Please draw the lid for a small upright electronics box on a farm drone. Datum is the middle of the box's lower edge, seen from the front.

The box's face is 38 wide and 120 high, in millimetres, with corners of 4. Its opening is 33.6 wide and runs from height 8 to 111. M3 threads lie 11 either side of the middle, at heights 4 and 115.5. Between lid and box goes a sponge gasket, 3 thick, which must end up at 2 however hard the screws are turned; its screw holes are 6 mm.

The lid also carries the cable's M12 panel socket, on the middle line at height 100, and takes the pull when someone tugs the plug. Rain and fertiliser outside. We build 150 a year.

With four screws only at the ends, a long lid can bow between them and leave the gasket loose in the middle. So behind the 3 mm plate I put a lip, 8 mm deep and 1.5 mm thick, that follows the opening with 0.3 mm of play. It stiffens the plate like a frame, and it also guides the lid into the opening. The screws then set its place, as their 3.4 mm holes leave only 0.2 mm a side.

Four bosses round the screw holes stand 2 mm high. They meet the box when the 3 mm sponge is down to 2 mm, so tightening further can't crush it. At 5.6 mm in diameter they pass the gasket's 6 mm holes.

The socket's hole is 12.2 mm, near the upper screws, which take most of a tug on the plug.

Lip, bosses and plate in one piece suit printing in PA12: tough, and without a tool at 150 a year.

The model, in CadQuery:

```python
"""Control box lid, drawn in the drone's coordinates: Z is up and the lid's outside faces +Y.
The brief's datum, the middle of the lower edge of the box's face, lies at (-159, 15, 160)."""

import cadquery as cq

CLEAR = {3: 3.4, 4: 4.5, 5: 5.5}  # clearance holes, ISO 273
SEAL_T = 3
SEAL_GAP = 2 * SEAL_T / 3
WALL = 2.2
LID_T = 3
BOX_X = -159
BOX_L = 38
BOX_W = 30
BOX_Z = 160
BOX_TOP = 280
BOX_SCREWS = [(BOX_X + x, z) for x in (-11, 11) for z in (275.5, 164)]
BOX_ROOM = (BOX_X - BOX_L / 2 + WALL, BOX_X + BOX_L / 2 - WALL, BOX_Z + 8, BOX_TOP - 9)
LID_Y, LID_LIP, LID_STOP = BOX_W / 2 + SEAL_GAP, 8, 6
PLUG_Z = 260


def patch(x0, x1, z0, z1, r, length):
    return (
        cq.Workplane("XZ", origin=((x0 + x1) / 2, LID_Y, (z0 + z1) / 2))
        .rect(x1 - x0, z1 - z0)
        .extrude(length)
        .edges("|Y")
        .fillet(r)
    )


x0, x1, z0, z1 = BOX_ROOM
inner_face = cq.Workplane("XZ", origin=(0, LID_Y, 0))
seal_face = cq.Workplane("XZ", origin=(0, BOX_W / 2, 0))

plate = (
    patch(BOX_X - BOX_L / 2, BOX_X + BOX_L / 2, BOX_Z, BOX_TOP, 4, -LID_T)
    .copyWorkplane(inner_face)
    .pushPoints([(BOX_X, PLUG_Z)])
    .hole(12.2, LID_T)  # M12 socket
)
outer, inner = (
    patch(x0 + inset, x1 - inset, z0 + inset, z1 - inset, 1, LID_LIP) for inset in (0.3, 1.8)
)
lid = (
    plate.union(outer.cut(inner))
    .copyWorkplane(inner_face)
    .pushPoints(BOX_SCREWS)
    .circle((LID_STOP - 0.4) / 2)
    .extrude(SEAL_GAP)
    .copyWorkplane(seal_face)
    .pushPoints(BOX_SCREWS)
    .hole(CLEAR[3], SEAL_GAP + LID_T)
)

result = lid
```
